- Holds the front end of a mobile robot's battery down and sideways. The battery slides in from behind, and nobody can see its front end as it arrives.
- Datum: middle of the battery's lower front edge, on the chassis; x across, y forward, z up.
- The battery is 230 mm wide and weighs 8.6 kg. A toe sticks out of its front: 120 mm wide, 8 long, 6 high, lying on the chassis, corners rounded 5.
- The rear end is secured separately, and keeps the battery from sliding back.
- The chassis is a flat 15 mm steel plate that may be drilled and tapped.
- A bearing plate's foot stands at y = 23; at the sides 100 mm are free each way.
- Loads: braking at 1.5 m/s² gives 13 N forward. If the robot is tipped, the toe lifts with half the weight, 42 N.
- 50 a year, indoors.

The toe needs a low pocket that it finds by itself. I mill a bar of 6061, 164 × 20 × 10 mm, and anodise it. It stands 1 mm ahead of the battery and ends at y = 21, inside the 23 mm available.

The pocket is 120.6 mm wide and 6.2 high, so the toe has 0.3 mm at each side and 0.2 above. It is 1 mm deeper than the toe, so the stop doesn't keep the battery from reaching its rear fixing. The mouth flares to about 125 mm, which catches a battery pushed in a little off line. Its inner corners have a 4 mm radius and clear the toe's 5.

The roof over the toe is 3.8 mm thick. Even if it held only along its front edge, 42 N at 8 mm would give about 1 MPa. Two M6 screws at x = ±72 go down into the chassis, outside the pocket.

The model, in build123d:

```python
"""Battery stop. The origin is the middle of the battery's underside, 90 mm behind the brief's datum, and forward is -Y; z is up, from the chassis."""

import math
from build123d import *

X, Y, Z = Vector(1, 0, 0), Vector(0, 1, 0), Vector(0, 0, 1)
HERE = Location()
METRIC = {2: (0.4, 2.4, 4.4, 3.8), 2.5: (0.45, 2.9, 5.2, 4.5), 3: (0.5, 3.4, 6.2, 5.5), 4: (0.7, 4.5, 7.8, 7), 5: (0.8, 5.5, 9.5, 8.5), 6: (1, 6.6, 11, 10), 8: (1.25, 9, 14.5, 13)}
TAPPING = {2.2: (1.8, 2.6, 4.8, 4.2), 2.9: (2.35, 3.4, 6.2, 5.5), 3.9: (3.1, 4.5, 8, 7.4)}  # the pilot hole in place of the pitch


def block(x0, x1, y0, y1, z0, z1, radius=0, along=Axis.Z):
    """A box between these limits, with the edges along one axis rounded."""
    (x0, x1), (y0, y1), (z0, z1) = sorted((x0, x1)), sorted((y0, y1)), sorted((z0, z1))
    box = Solid.make_box(x1 - x0, y1 - y0, z1 - z0, Plane((x0, y0, z0)))
    return box.fillet(radius, box.edges().filter_by(along)) if radius else box


def rod(d, low, high, at=HERE):
    """A cylinder along the Z of at."""
    return Solid.make_cylinder(d / 2, high - low, Plane.XY.offset(low)).moved(at)


def turned(*corners):
    """A solid of revolution about Z through corners (diameter, z); a third number chamfers that corner."""
    points = []
    for before, corner, after in zip(corners[-1:] + corners, corners, corners[1:] + corners[:1]):
        here, *others = (Vector(c[0] / 2, 0, c[1]) for c in (corner, before, after))
        points += [here + (other - here).normalized() * corner[2] for other in others] if len(corner) > 2 else [here]
    return Solid.revolve(Face(Wire.make_polygon(points)), 360, Axis.Z)


def outline(*corners):
    """A face through corners (u, v); a third number rounds that corner."""
    edges, ends = [], []
    for before, corner, after in zip(corners[-1:] + corners, corners, corners[1:] + corners[:1]):
        here = Vector(corner[:2])
        back, on = ((Vector(c[:2]) - here).normalized() for c in (before, after))
        leg = corner[2] / math.tan(math.radians(back.get_angle(on)) / 2) if len(corner) > 2 else 0
        ends.append((here + back * leg, here + on * leg))
        edges += [Edge.make_tangent_arc(ends[-1][0], -back, ends[-1][1])] if leg else []
    edges += [Edge.make_line(a[1], b[0]) for a, b in zip(ends, ends[1:] + ends[:1]) if (a[1] - b[0]).length > 1e-6]
    return Face(Wire.combine(edges)[0])


def prism(sketch, along, low, high):
    """A sketch drawn out along an axis: its u, v are y, z along X; x, z along Y; x, y along Z."""
    plane = Plane.YZ.offset(low) if along is X else Plane.XZ.offset(-high) if along is Y else Plane.XY.offset(low)
    return Solid.extrude(plane * sketch, plane.z_dir * (high - low))


def cut(*solids):
    add(list(solids), mode=Mode.SUBTRACT)


class Screws:
    """A set of screws: each spot is where a head bears, Z out of the work; grip is the length down to the thread."""

    def __init__(self, d, length, grip, spots, kind="Screw"):
        self.d, self.length, self.grip, self.spots, self.kind = d, length, grip, list(spots), kind
        self.pitch, self.hole, self.counterbore, self.head = METRIC.get(d) or TAPPING[d]
        self.name = f"{kind} M{d}x{length}" if d in METRIC else f"Tapping screw {d}x{length}"

    def at(self, place):
        return Screws(self.d, self.length, self.grip, [place * spot for spot in self.spots], self.kind)

    def clearance(self, sunk=0, through=None):
        """Cuts the holes that they pass, with counterbores so far above the heads' seats."""
        low = -(through or self.grip + 0.01)
        top = [(self.hole, 0), (self.counterbore, 0), (self.counterbore, sunk), (0, sunk)] if sunk else [(self.hole, 0.01), (0, 0.01)]
        cut(*[turned((0, low), (self.hole, low), *top).moved(spot) for spot in self.spots])

    def thread_end(self, through=None):
        return -(self.grip + through if through else self.length + 2 * self.pitch)

    def tapped(self, through=None):
        """Cuts their threads: through a wall of that thickness, or blind, with the tap drill going on below."""
        top, end = 0.01 - self.grip, self.thread_end(through)
        if self.d in TAPPING:
            hole = rod(self.pitch, end if through else -self.length - 1, top)
        elif through:
            hole = rod(self.d, end - 0.01, top)
        else:
            core, floor = self.d - self.pitch, end - 2 * self.pitch
            hole = turned((0, floor - 0.3 * core), (core, floor), (core, end), (self.d, end), (self.d, top), (0, top))
        cut(*[hole.moved(spot) for spot in self.spots])

    def listed(self, through=None):
        """The same threads, for the data of a bought unit."""
        ends = lambda spot, z: [round(v, 3) for v in (spot * Pos(0, 0, z)).position]
        return [{"male": False, "d": self.d, "pitch": self.pitch, "from": ends(spot, -self.grip), "to": ends(spot, self.thread_end(through))} for spot in self.spots]

    def bosses(self, low=None, high=70):
        """Pillars round them in a cover, from the face that they clamp out to the wall."""
        return [rod(self.counterbore + 3.6, -self.grip if low is None else low, high, spot) for spot in self.spots]


BATTERY, BATTERY_TOE = (230, 180, 140), (120, 8, 6)
BATTERY_STOP_SCREWS = Screws(6, 20, 10, [Pos(x, -BATTERY[1] / 2 - 11, 10) for x in (-72, 72)])

with BuildPart() as stop:
    front, (toe, reach, high) = -BATTERY[1] / 2, BATTERY_TOE
    add(block(-82, 82, front - 21, front - 1, 0, 10, 4))
    mouth = [(toe / 2 + 0.3, front - reach - 1, 4), (toe / 2 + 0.3, front - 4), (toe / 2 + 4, front + 1)]
    cut(prism(outline(*mouth, *[(-c[0], *c[1:]) for c in mouth[::-1]]), Z, 0, high + 0.2))
    BATTERY_STOP_SCREWS.clearance()

result = stop.part
```
